A small folding stand turns on this piece, which goes in with one push at assembly. Positions run along the axis from x 0, the foot, to x 21, where it enters.

- All bores are 3.5 mm. The fixed leg's knuckles fill x 0–4.4 and 16.6–21, with 5.7 mm counterbores 1.2 mm deep at the foot and 1.5 mm at the top. On the side that backs the pin against forced opening, half-round lugs carry the bore on to x 5.5 and 15.5.
- The fixed knuckles are sprung apart by up to 0.29 mm in all.
- The moving knuckle is a full round over x 5.6–15.4. Its wall is only 0.95 mm over part of the turn, clear of the legs' direction when folded.
- It must stay still in the fixed leg and drag on the moving one with about 40 N mm.
- Forced opening puts about 340 N across it, shared by the two joints between knuckles.
- It must resist 30 N of push, and may not stand out beyond the foot.
- Quantity: 200,000 a year.

One push means a snap fit, so the pin is injection moulded in ABS with a 5.4 mm head, a ribbed shank and a split tail. Two barbs, 4.1 mm across, give 0.3 mm each to pass the bore, catch at x 0.9 and end at x 0. The 0.3 mm of play behind them takes up the knuckles' spread.

The 3.4 mm shank carries ribs 3.55 mm across. Four sit in the knuckle under the head and keep the pin still. Only two run on, for 3 mm, into the moving knuckle; more squeeze would overload its thin wall. At an estimated 34 N each and friction of 0.35 they give 2 x 34 x 0.35 x 1.75 = 42 N mm.

The slot ends at x 4.6, before the moving knuckle's full round. Solid shank takes the shear: 340 / 2 / 9.1 = 19 MPa. Barbs and long ribs lie in one plane, where the mould parts, so the slot needs no slide. A line across the head marks that plane: the pin goes in with it about along the folded legs, which keeps the long ribs off the thinnest wall while the stand is folded.

The part in CadQuery (millimetres):

```python
"""Pin."""

import cadquery as cq

HINGE_W = 21
OUTER_W = 4.4                        # each outer knuckle
LUG = 1.1                            # the rear stop lugs stand in from the outer knuckles
END_PLAY = 0.1
BORE, TAIL_SEAT = 3.5, 1.2
HEAD_D, HEAD_H, HEAD_EDGE_R = 5.4, 1.5, 0.2
LINE_W = 0.3
LINE_H = 0.1
SHANK_D, SHANK_CHAMFER = BORE - 0.1, 0.2
RIB_D, RIB_ARC, RIB_RAMP = BORE + 0.05, 20, 0.6         # ribs, just tight in the bores; sized at the mould's trial
SEAT_RIBS = 4                        # hold the pin fast in the knuckle under its head
FRICTION_RIBS, FRICTION_L = 2, 3     # run on into the middle knuckle, take up its play and drag on it
PRONG_X, PRONG_D, PRONG_W = 3.4, 2.9, 1.8               # the split tail lies clear of the bore
SLOT_W, SLOT_END = 1, 4.6            # it ends within the fixed leg's lug, so the load of forced opening shears solid pin
BARB, BARB_PLAY = 0.3, 0.3           # the barbs snap out behind the far knuckle, with room for the fixed knuckles' spread
BARB_L, BARB_LAND, LEAD_IN = 0.9, 0.15, 0.45
CENTRE_X = OUTER_W + END_PLAY


def across(x):
    """A plane square to the hinge axis."""
    return cq.Workplane("YZ", origin=(x, 0, 0))


def rib(start):
    """One rib of the pin, from its ramp up to the head."""
    head_x = HINGE_W - HEAD_H
    return (
        cq.Workplane("XY")
        .polyline([(start - RIB_RAMP, SHANK_D / 2), (head_x, SHANK_D / 2), (head_x, RIB_D / 2), (start, RIB_D / 2)])
        .close()
        .revolve(RIB_ARC, (0, 0, 0), (1, 0, 0))
        .rotate((0, 0, 0), (1, 0, 0), -RIB_ARC / 2)
    )


def tail():
    """The stem of the prongs, with two barbs of its own curve, so that they pass the bore when the prongs give."""
    catch_x, r = TAIL_SEAT - BARB_PLAY, PRONG_D / 2
    barb = (
        cq.Workplane("XY")
        .polyline([(catch_x - BARB_L, 0), (catch_x, 0), (catch_x, r), (catch_x - BARB_LAND, r),
                   (catch_x - BARB_L, r - LEAD_IN)])
        .close()
        .revolve(360, (0, 0, 0), (1, 0, 0))
    )
    barb_y = BORE / 2 + BARB - r
    return (
        across(catch_x).circle(r).extrude(PRONG_X - catch_x)
        .union(barb.translate((0, -barb_y, 0)))
        .union(barb.translate((0, barb_y, 0)))
        .intersect(cq.Workplane("XY").box(HINGE_W, HEAD_D, PRONG_W))
    )


head_x = HINGE_W - HEAD_H
head = across(head_x).circle(HEAD_D / 2).extrude(HEAD_H).faces(">X").edges().fillet(HEAD_EDGE_R)
pin = (
    across(PRONG_X).circle(SHANK_D / 2).extrude(head_x - PRONG_X)
    .faces("<X").edges().chamfer(SHANK_CHAMFER)
    .union(head)
)
# the seat's ribs end with the outer knuckle; the friction ribs run on
for count, start in ((SEAT_RIBS, HINGE_W - OUTER_W + RIB_RAMP), (FRICTION_RIBS, HINGE_W - CENTRE_X - LUG - FRICTION_L)):
    for i in range(count):
        pin = pin.union(rib(start).rotate((0, 0, 0), (1, 0, 0), 360 * i / count))
# split tail
slot = cq.Workplane("XY").slot2D(2 * SLOT_END, SLOT_W).extrude(HEAD_D, both=True)
pin = pin.union(tail()).cut(slot)
# line across the head
line = (
    cq.Workplane("XZ")
    .polyline([(HINGE_W, -LINE_W / 2), (HINGE_W + LINE_H, 0), (HINGE_W, LINE_W / 2)])
    .close()
    .extrude(HEAD_D / 2 - 2 * HEAD_EDGE_R, both=True)
)

result = pin.union(line)
```
